Lid for a robot's sheet-metal tub, outdoors; 60 a year. x and y start at the tub's middle.

The tub is 394 × 286 with lips 27 wide; body walls stand at y = ±153. The lid lies over a gasket on 2 mm spacers. Below are M4 threads at x = ±179, y = ±35 and ±95, and M5 at x = ±52.5 and ±157.5, y = ±126.5. The M5 screws also hold the payload's rails (10 kg). A part of the hood lies flat over the M4 screws at x = 179, y = ±35.

A battery, 180 × 170 with its middle at x = 5, lifts out upward, as does its strap, 100 × 194. Fuses at x = 146, y = -76 must be reachable. A gasketed hatch, 265 × 215 with its middle at x = 37, closes this opening with M4 screws at x = -72, 76 and 156, y = ±100.

Also needed on top: M4 threads at (-110, ±60) and M5 at (-163, ±32).

It is a flat plate with many holes, so I cut it by laser from 5052 sheet and powder-coat it. The thickness follows from the M4 screws, whose heads must lie flush: their countersinks are 2.2 mm deep. In 4 mm that leaves 1.8 mm under the head; 3 mm would leave only 0.8.

The plate measures 394 × 304, which keeps 1 mm off each body wall. The rails' screws pass plain 5.5 mm holes, so the payload goes through the spacers into the tub.

The opening is 184 wide and runs from x = -89 to 162, past the fuses' middle. The battery has 4 mm of room in front and 7 at each side. Between x = -52 and 62 the opening widens to 200, which lets the strap out with 3 mm a side. At least 6.5 mm of plate stays under the hatch's edge for its gasket.

Ten press-in nuts from below give the threads and keep the top flat. Edges that hands meet are broken by 0.3.

CAD program (CadQuery, mm):

```python
"""Deck. Its top is z = 0. The edges of its outline and its opening are broken 0.3."""

import cadquery as cq

FRONT, REAR = -1, 1
LEFT, RIGHT = -1, 1
ENDS, SIDES = (FRONT, REAR), (LEFT, RIGHT)
CLEAR = {3: 3.4, 4: 4.5, 5: 5.5, 6: 6.6}
SUNK_HEAD = 2.24  # ISO 10642: head over thread
CLINCH = {3: (4.2, 6.3, 1.5), 4: (5.4, 7.9, 2), 5: (6.4, 8.7, 2), 6: (8.7, 11, 4)}  # hole, body, height
TUB_X = 197
DECK_T = 4
HATCH_OPENING = [(-89, 92), (-52, 92), (-52, 100), (62, 100), (62, 92), (162, 92)]
HATCH_BOLTS = [(x, y) for x in (-72, 76, 156) for y in (-100, 100)]
DECK_SCREW_X, DECK_SCREW_Y = 179, (35, 95)
WALL = 3
BODY_Y = 156
HOOD_LUG = (-110, 60)
RAIL = 20
RAIL_Y = 136.5
RAIL_SCREWS = 4
RAIL_PITCH = 105
CROSS_X, CROSS_SCREW_Y = -163, 32

RAIL_SCREWS_X = [RAIL_PITCH * (k - (RAIL_SCREWS - 1) / 2) for k in range(RAIL_SCREWS)]
SLOT_Y = (RAIL_Y - RAIL / 2, RAIL_Y + RAIL / 2)
HOOD_SCREWS = [(HOOD_LUG[0], side * HOOD_LUG[1]) for side in SIDES]
RAIL_BOLTS = [(x, side * SLOT_Y[0]) for side in SIDES for x in RAIL_SCREWS_X]
LID_BOLTS = [(end * DECK_SCREW_X, side * y) for end in ENDS for side in SIDES for y in DECK_SCREW_Y]
CROSS_BOLTS = [(CROSS_X, side * CROSS_SCREW_Y) for side in SIDES]


def hatch_opening():
    corners = [(x, side * y) for side in SIDES for x, y in HATCH_OPENING[::-side]]
    return cq.Workplane("XY").polyline(corners).close().extrude(-DECK_T).edges("|Z").fillet(2)


def deck_outline():
    return cq.Workplane("XY").rect(2 * TUB_X, 2 * (BODY_Y - WALL - 1)).extrude(-DECK_T).edges("|Z").fillet(2)


deck = (
    deck_outline()
    .cut(hatch_opening())
    .pushPoints(RAIL_BOLTS).hole(CLEAR[5])
    .pushPoints(CROSS_BOLTS).hole(CLINCH[5][0])
    .pushPoints(HATCH_BOLTS + HOOD_SCREWS).hole(CLINCH[4][0])
    .pushPoints(LID_BOLTS).cskHole(CLEAR[4], SUNK_HEAD * 4, 90)
)

result = deck
```
